A drone's motor mount sits on top of a 28 mm arm tube. Design the loose lower half that clamps the tube into it.

Datum: the tube's axis, and the end face where the tube enters the mount. The mount's half-bore is 28.1 mm, and its flat joint face lies 0.5 mm above the axis. It has four M3 threads, at 5 and 26 mm from the end face and 18.5 mm either side of the axis. The room under the mount is 31.5 mm long, and its ears are 43 mm wide. The screws are M3 x 10 socket heads from below.

The rotor pulls up with 50 N, 77 mm beyond the end face, and so tries to lever the mount off the tube. The joint has to grip, not just touch. Weather and vibration are constant. Quantity: 1,200 a year.

The cap has to pull the tube up into the mount, so the two must never meet. Its joint face is 0.5 mm below the axis, which leaves a 1 mm gap for the screws to close on the tube.

Levering about the end face, the rotor puts at most 50 x 77 / 26 = 150 N on the outer pair of screws. That is light duty, so the cap can be slim: a half sleeve with 1.95 mm of wall, and ears 4 mm thick. The ears blend into the sleeve with a 6.5 mm radius. Flat 7 mm seats are cut into that blend for the screw heads. They also bite 0.3 mm into the sleeve, which leaves 1.6 mm of wall beside each head. An M3 x 10 screw then enters the mount by 5 mm.

It is 31 mm long, which leaves 0.5 mm at the inner end.

The section is the same all along, so it is milled from the end of a 6061 block and cut to length. The seats and holes follow.

The part in build123d (millimetres):

```python
"""Tube cap. The lower half of the motor mount's clamp.
x runs along the tube's axis and z is up. The origin is below the rotor, so the end face where the tube enters is at x = -77."""

from build123d import *

m3_clear = 3.4
sleeve_d = 32
sleeve_bore = 28.1
mount_mouth = -77
cap_len, cap_gap, cap_t, cap_seat_d = 31, 1, 4, 7
ear_w = 43
ear_blend = 6.5
cap_screws = [(mount_mouth + x, y) for x in (5, cap_len - 5) for y in (-18.5, 18.5)]


def drill(points, d, z, depth):
    """Flat-bottomed holes in the piece being built, from the level z downward (upward if depth is negative)."""
    return [Solid.make_cylinder(d / 2, abs(depth), Plane((x, y, min(z, z - depth)))) for x, y in points]


def eared_section(low, high):
    """The sleeve with an ear on each side, from the level low to high."""
    with BuildSketch() as section:
        Circle(sleeve_d / 2)
        with Locations((0, (low + high) / 2)):
            Rectangle(ear_w + 10, high - low)
        fillet(section.vertices().filter_by(lambda v: abs(v.X) < ear_w / 2 and low - 0.01 < v.Y < high + 0.01), ear_blend)
        Rectangle(ear_w, 2 * sleeve_d, mode=Mode.INTERSECT)
    return section.sketch


with BuildPart() as cap:
    with BuildSketch(Plane.YZ.offset(mount_mouth)):
        add(eared_section(-cap_gap / 2 - cap_t, 0))
        with Locations((0, -cap_gap / 2)):
            Rectangle(2 * ear_w, sleeve_d, align=(Align.CENTER, Align.MIN), mode=Mode.SUBTRACT)
        Circle(sleeve_bore / 2, mode=Mode.SUBTRACT)
    extrude(amount=cap_len)
    add(drill(cap_screws, m3_clear, 0, sleeve_d) + drill(cap_screws, cap_seat_d, -cap_gap / 2 - cap_t, sleeve_d), mode=Mode.SUBTRACT)

result = cap.part
```
